Staff need a pull-out label under the drives of a rack server, for its serial number and asset code. It is drawn forwards by 35 mm with a fingernail, must not come right out, and goes in from the front at assembly without tools.

Datum: x from the label's middle, y from the face of the rack's posts (front is negative), z from the floor's top.

Two steel straps, 4 mm long in y, cross the floor at y = −8 and 8. Under them there is 1.0 mm of height, and 30.8 mm of width at z = 0.9. The floor and a 1 mm sheet that lies on it both end at y = −25. The sheet has an opening 35.6 mm wide round the label, from that edge back to y = 52. Ahead of the edge there is room up to z = 2.1, and to x = 50.6 on the right. When the drive above slides in or out, though, the spring fingers under it pass there at z = 1.0, their front tips at z = 1.6, between x = −30.6 and 17.4.

It lives in inlet air of 10 to 35 °C and must not feed a fire. Yearly need: 20,000.

It has to snap in once and then stay, so I want a material that bends without cracking: flame-retardant polypropylene, moulded in one piece. The plate is 0.9 mm thick and 30 mm wide, which leaves 0.1 mm of height and 0.4 mm a side under the straps.

The rear end is split into two legs, 3 mm wide, with barbs that stand out 1.8 mm. Their tapered tails guide them in. Each leg bends inwards by 1.4 mm over 22 mm, a strain of 1.5 x 3 x 1.4 / 22² = 1.3 %, which polypropylene takes easily. The barbs' shoulders lie at y = 45 and meet the rear strap's edge at y = 10, so the travel is 35 mm.

At the front, a lip 3 mm deep stands ahead of the floor's edge. It is wider than the opening in the sheet, so it stops the tag going in too far, and it gives the fingernail its hold. It reaches further to the right than to the left.

A lip 1.7 mm high all along would stand 0.7 mm into the path of the drive's spring fingers, and their tips would catch 0.1 mm behind it when the drive is pulled out. So the lip is only 0.9 mm high from its left end to x = 34, which leaves 0.1 mm under the fingers; beyond that, beside the drive, it is 1.7 mm high for the fingernail. The low part has to carry the nail's pull across to the plate, so the whole lip is 3 mm deep, to y = −28. A pull of 1 N at x = 42 bends it at the plate's edge, x = 15, with 6 x 1 x 27 / (0.9 x 3²) = 20 MPa. At 1.4 mm deep it would be 92 MPa, and polypropylene yields from about 25 MPa.

CAD program (CadQuery, mm):

```python
"""Tag. Here z = 0 is the floor's underside, 1 mm below the brief's datum."""

import cadquery as cq

T = 1
MOUTH = -25
TAG_X, TAG_W, TAG_L, TAG_LIP, TAG_OUT = 165, 30, 76, (138.6, 215.2), 35
TAG_STRAPS = (-8, 8)
TAG_STRAP_W = 4

stop, w = TAG_STRAPS[1] + TAG_STRAP_W / 2 + TAG_OUT, TAG_W / 2
half = [(w, MOUTH - 0.5), (w, stop), (w + 1.8, stop), (w - 1, MOUTH + TAG_L)]
level = cq.Workplane("XY", origin=(0, 0, T))

tag = level.polyline([(-x, y) for x, y in half[::-1]] + half).close().extrude(0.9)

gap = (
    level.moveTo(-w + 3, stop - 22)
    .lineTo(w - 3, stop - 22)
    .lineTo(w - 3, MOUTH + TAG_L)
    .lineTo(-w + 3, MOUTH + TAG_L)
    .close()
    .extrude(0.9)
    .edges("|Z and <Y")
    .fillet(2)
)
tag = tag.cut(gap)  # frees two barbed legs

lip = (
    level.center(sum(TAG_LIP) / 2 - TAG_X, MOUTH - 1.5)
    .rect(TAG_LIP[1] - TAG_LIP[0], 3)
    .extrude(1.7)
    .edges("|Z")
    .fillet(0.5)
)

drive_path = cq.Workplane("XY", origin=(0, MOUTH, T + 0.9)).rect(2 * 34, 8).extrude(1)
lip = lip.cut(drive_path)  # lets the drive's spring fingers pass; the fingernail's part stays high

result = tag.union(lip)
```
